- A heated hood, 4 m long, rises and falls between posts. At its right end this part must steady it front to back, yet leave it free lengthwise by 5 mm each way for heat and welding error.
- Two rollers run in it, 62.5 mm in diameter and 20 mm wide, each with a thrust nose on its end face.
- Roller centres travel from 982 to 2940 mm above the floor.
- From the post's flat inner wall, the nose tip stands at 6.2 mm and the roller's rim covers 10.2 to 30.2 mm. The arm that carries it starts at 56 mm.
- Thrust on the nose: allow 500 N for uneven lifting. Speed 50 mm/s.
- Twelve a year, in a dry workshop.

A channel does both jobs: its web takes the thrust nose, and its flanges catch the roller only at the end of the free play. I saw it from 82.55 x 31.75 x 5 mm steel channel and weld it to the post.

- Inside width is 72.55 mm, which leaves the 62.5 mm roller 5.0 mm each side.
- The 5 mm web leaves 1.2 mm at the nose, so the hood is held front to back without rubbing all the time.
- The flanges reach 31.75 mm from the post and cover the whole rim, which ends at 30.2 mm.
- Length is 2080 mm. Set from 915 to 2995 mm above the floor, it runs past both rollers' rims at each end of travel.

The 500 N thrust goes through the web straight into the post.

The model, in build123d:

```python
"""Wide guide rail, drawn lying down: X runs up the post, x = 0 is 1955 mm above the floor, and the web's back, z = 0, lies on the post's wall."""

from build123d import *

WIDE_RAIL = dict(type="channel", w=82.55, h=31.75, wall=5)
RAIL_LENGTH = 2080


def stock(section, length):
    """A sawn length along X, about its middle."""
    kind, w, h, wall = section["type"], section.get("w"), section.get("h"), section.get("wall")
    with BuildSketch(Plane.YZ.offset(-length / 2), mode=Mode.PRIVATE) as outline:
        if kind == "rect":
            Rectangle(w, h)
        elif kind == "box":
            RectangleRounded(w, h, section["r"])
            RectangleRounded(w - 2 * wall, h - 2 * wall, section["r"] - wall, mode=Mode.SUBTRACT)
        elif kind == "tube":
            Circle(section["d"] / 2)
            Circle(section["d"] / 2 - wall, mode=Mode.SUBTRACT)
        elif kind == "angle":
            Polygon((0, 0), (w, 0), (w, wall), (wall, wall), (wall, h), (0, h), align=None)
        else:
            Polygon((-w / 2, 0), (w / 2, 0), (w / 2, h), (w / 2 - wall, h), (w / 2 - wall, wall), (wall - w / 2, wall), (wall - w / 2, h), (-w / 2, h), align=None)
    extrude(outline.sketch, amount=length)


section = WIDE_RAIL

with BuildPart() as rail:
    stock(section, RAIL_LENGTH)

result = rail.part
```
